The rotor of a drone motor turns on this shaft at up to 6,300 rpm, in rain. Torque goes straight from rotor to propeller; the shaft locates them and carries 13 N of axial pull.

Heights are from the face where the rotor's hub rests on the upper bearing, positive upward:
- rotor hub, bore 4.00 mm: 0 to 4.8; it must never slip
- propeller adapter, hole 4.13 to 4.22 mm, to be centred: 4.8 to 7.3
- upper bearing, bore 4 mm: 0 to −4
- lower bearing, bore 4 mm: −12.9 to −16.9
- wave washer, about 5 N: −16.9 to −17.4
- retaining clip DIN 6799-3.2, 0.6 mm thick, directly below

The bearings' inner rings must slide on, so that the washer can take out their play before they are fixed. Four motors an aircraft make 120,000 shafts a year.

Two fits on one 4 mm shaft decide its shape: tight in the rotor, sliding in the bearings. The lower part is ground to 3.98 mm, which gives the rings 0.02 mm to move under the washer before they are bonded. From the hub's face upward it is 4.03 mm, 0.03 mm tight in the rotor. Rings go on from below and the rotor from above, so neither passes the other's seat.

The shaft is 26.6 mm long. Its top ends level with the adapter, which it centres with 0.1 to 0.2 mm of play. A groove 3.2 mm across and 0.7 mm wide takes the clip, and 1.3 mm of shaft remains below it. Chamfers of 0.3 and 0.4 mm lead the parts on.

Stainless 420 resists rain and can be hardened, so the seats survive grinding and assembly. At 120,000 a year blanks are cut off and chamfered in a header, which wastes little steel. The groove is then turned, and the shaft hardened and ground.

The model, in CadQuery:

```python
"""Motor shaft. z = 0 is the motor's mounting face; the hub's face, from which the brief's heights run, lies at z = 14.7."""

import cadquery as cq

TUBE_TOP = 13.7
MOTOR_BEARING = (4, 9, 4, 10.3, 1)  # F684: bore, outside, width, flange, its thickness
BEARING_PLAY = 0.02
SHAFT_Z, CLIP_Z, CLIP_GROOVE = (-4.6, 22), -3.3, 0.7


def shaft_profile():
    """A slip fit in the bearings, 0.03 tight in the bell, and a DIN 6799 groove: r, z."""
    low, high = SHAFT_Z
    step, run, press = TUBE_TOP + MOTOR_BEARING[4], (MOTOR_BEARING[0] - BEARING_PLAY) / 2, 2.015
    return [(run - 0.3, low), (run, low + 0.3), (run, CLIP_Z), (1.6, CLIP_Z), (1.6, CLIP_Z + CLIP_GROOVE), (run, CLIP_Z + CLIP_GROOVE), (run, step), (press, step), (press, high - 0.4), (press - 0.4, high)]


result = (
    cq.Workplane("XZ")
    .polyline([(0, SHAFT_Z[0]), *shaft_profile(), (0, SHAFT_Z[1])])
    .close()
    .revolve(360, (0, 0), (0, 1))
)
```
